Between a cleaning robot's lifting arm and its squeegee we need a carrier that rolls with the squeegee and lets it go when it snags. Heights are from the floor; y runs back from the roll pin's shoulder, which the carrier is clamped against by an M10 thread at height 68. The arm is 111 wide and ends at y -2, but two stops inside that width reach back to y 20, their feet at height 50.9; the carrier must meet them at 3 degrees of roll. The squeegee's top is at 44. Two M8 hand knobs enter it at x ±95, y 47, and a suction pipe with a 44 mm flange rises at y 51. Two support wheels, 50 in diameter, turn on shoulder screws with M6 threads, and must take up 6 mm of blade wear in steps. The blades may see 830 N. It is always wet. 200 a year.

One piece of 4 mm stainless 304, laser-cut and bent, gives a level plate, an upright for the roll pin and two flanges for the wheels. The upright is the weak point: 830 N × 49 mm over the 82 mm beside the pin's hole gives 40,700 / 219 = 186 MPa, against about 205 at yield.

The plate's top is at 48, so it meets the stops after 3 degrees. A wide notch in front clears the arm, and one 52 mm wide at the rear clears the suction pipe. The knobs clamp in 9 mm slots open to the rear: loosened, the squeegee slides off, and a hard snag pulls it out. Each wheel flange has three tapped holes, each 3 mm higher than the last. They also step forward by 11 mm, so that 5 mm of metal stays between them.

The model, in FreeCAD:

```python
"""Squeegee carrier. The knobs clamp the squeegee in slots that are open to the rear, so that a snagged one pulls free.
Here y runs back from the axis about which the squeegee swings; the roll pin's shoulder, the brief's y 0, is at y = 152."""

import math

import FreeCAD as App
import Part
from FreeCAD import Vector

SIDES = (-1, 1)
FORK = 100
FORK_T = 4
LINK_GAP = 1.5
ARM = 203
ROLL_Z = 68
CARRIER_Y = 152
SQUEEGEE_W = 750
SQUEEGEE_DEEP = 50
SQUEEGEE_TIP = 16
SQUEEGEE_R = 900
SQUEEGEE_Z = 44
KNOB_X = 95
ROLLER_D = 50
SUPPORT_X, SUPPORT_HOLES = 135, [(138 - 11 * k, ROLLER_D / 2 + 3 * k) for k in range(3)]  # each next axle hole takes up 3 of blade wear
BEND_R = 5


def shape(*corners):
    """A polygon of (x, y, z) or (x, y, z, radius) corners."""
    points = [Vector(*c[:3]) for c in corners]
    turns = []
    for i, c in enumerate(corners):
        p = points[i]
        if len(c) > 3:
            r = c[3]
            u = (points[i - 1] - p).normalize()
            v = (points[(i + 1) % len(points)] - p).normalize()
            half_angle = u.getAngle(v) / 2
            reach = r / math.tan(half_angle)
            middle = p + (u + v).normalize() * (r / math.sin(half_angle) - r)
            turns.append((p + u * reach, middle, p + v * reach))
        else:
            turns.append((p, None, p))
    edges = []
    for i, (start, middle, stop) in enumerate(turns):
        edges.append(Part.LineSegment(turns[i - 1][2], start).toShape())
        if middle is not None:
            edges.append(Part.Arc(start, middle, stop).toShape())
    return Part.Face(Part.Wire(edges))


def sag(x, r):
    return r - math.sqrt(r * r - x * x)


ARM_HALF = FORK / 2 + LINK_GAP + FORK_T


def face_of(way):
    """Centre and radius of the squeegee's rear (1) or front (-1) face."""
    apex, tip = ARM + way * SQUEEGEE_DEEP / 2, ARM + SQUEEGEE_DEEP / 2 - sag(SQUEEGEE_W / 2, SQUEEGEE_R) - SQUEEGEE_TIP * (way < 0)
    r = round(((SQUEEGEE_W / 2) ** 2 + (apex - tip) ** 2) / (2 * (apex - tip)))
    return apex - r, r


def midline(x):
    return round(sum(y + math.sqrt(r * r - x * x) for y, r in map(face_of, SIDES)) / 2)


KNOBS = [(k * KNOB_X, midline(KNOB_X)) for k in SIDES]
CARRIER_TOP = SQUEEGEE_Z + FORK_T

z, x, root, end, ear = SQUEEGEE_Z, SUPPORT_X, CARRIER_Y + FORK_T + 5, ARM + 20, ARM_HALF - 9.5
front, rear = SUPPORT_HOLES[-1][0] - 12, SUPPORT_HOLES[0][0] + 12

# plate
half = [(ARM_HALF + 9, root, 4), (ARM_HALF + 9, front, 8), (x - 9, front), (x - 9, rear), (KNOB_X + 22, rear + 22, 10), (KNOB_X + 22, end, 10), (26, end, 5), (26, ARM - 26, 20)]
outline = half + [(-c[0], *c[1:]) for c in half[::-1]]
plate = shape(*[(c[0], c[1], z, *c[2:]) for c in outline]).extrude(Vector(0, 0, FORK_T))

# upright for the roll pin
upright = shape(
    (-ear, CARRIER_Y, ROLL_Z + 16),
    (-ear, CARRIER_Y, z, BEND_R + FORK_T),
    (-ear, root + 3, z),
    (-ear, root + 3, CARRIER_TOP),
    (-ear, CARRIER_Y + FORK_T, CARRIER_TOP, BEND_R),
    (-ear, CARRIER_Y + FORK_T, ROLL_Z + 16),
).extrude(Vector(2 * ear, 0, 0))

# side flanges for the roller supports
flanges = []
for k in SIDES:
    section = shape(
        (k * x, front, ROLLER_D / 2 - 12),
        (k * x, front, CARRIER_TOP, BEND_R + FORK_T),
        (k * (x - 12), front, CARRIER_TOP),
        (k * (x - 12), front, z),
        (k * (x - FORK_T), front, z, BEND_R),
        (k * (x - FORK_T), front, ROLLER_D / 2 - 12),
    )
    flanges.append(section.extrude(Vector(0, rear - front, 0)))

carrier = plate.multiFuse([upright] + flanges).removeSplitter()

# knob slots, roll pin hole and axle holes
cuts = []
for u, v in KNOBS:
    cuts.append(Part.makeCylinder(9 / 2, FORK_T, Vector(u, v, z)))
    cuts.append(Part.makeBox(9, 40, FORK_T, Vector(u - 9 / 2, v, z)))
cuts.append(Part.makeCylinder(10 / 2, FORK_T, Vector(0, CARRIER_Y, ROLL_Z), Vector(0, 1, 0)))
for hole in SUPPORT_HOLES:
    cuts.append(Part.makeCylinder(6 / 2, 2 * x, Vector(-x, *hole), Vector(1, 0, 0)))
for tool in cuts:
    carrier = carrier.cut(tool)

result = carrier.removeSplitter()
Part.show(result)
```
